Two insulating tubes, end to end, form the wall of each vacuum interrupter in a three-phase 40.5 kV breaker; 6,000 tubes a year are needed. Each stands between a metal end cap, whose flat rim runs from 99 to 110 mm across, and a 1.5 mm metal ring that holds a floating arc shield 91.9 mm across; the two caps' seats are 261.5 mm apart. The joints are made in a furnace and must hold a high vacuum for 10,000 operations, the open contacts put 185 kV of impulse across the pair, and silicone is moulded onto the outside afterwards.

Alumina insulates, holds a vacuum and survives the brazing furnace, which no moulded plastic would do. The tube is pressed isostatically, turned while green and fired.

Taking the ring's 1.5 mm from the caps' spacing leaves 130 mm for each tube. If the floating shield shares the voltage evenly, each sees 185 / 2 = 93 kV, or 0.7 kV per millimetre of length. The silicone bonded to the outside leaves no air path there, so the tube needs no sheds and stays a plain cylinder.

The outside is 110 mm, flush with the caps. A 96 mm bore leaves 2 mm round the arc shield and a wall of 7 mm, which gives the cap's flat rim about 5 mm of width to braze to.

Firing leaves the ends too rough for a tight joint. They are ground flat and metallised, so that the braze wets them. All four edges have a 0.5 mm chamfer, since a sharp ceramic edge chips.

CAD program (CadQuery, mm):

```python
"""Ceramic."""

import cadquery as cq

EDGE = 0.5
CERAMIC_D, CERAMIC_BORE, CERAMIC_L = 110, 96, 130

# A plain tube along z from z = 0, chamfered at both ends, inside and out.
result = (
    cq.Workplane("XY")
    .circle(CERAMIC_D / 2)
    .circle(CERAMIC_BORE / 2)
    .extrude(CERAMIC_L)
    .faces("<Z or >Z")
    .edges()
    .chamfer(EDGE)
)
```
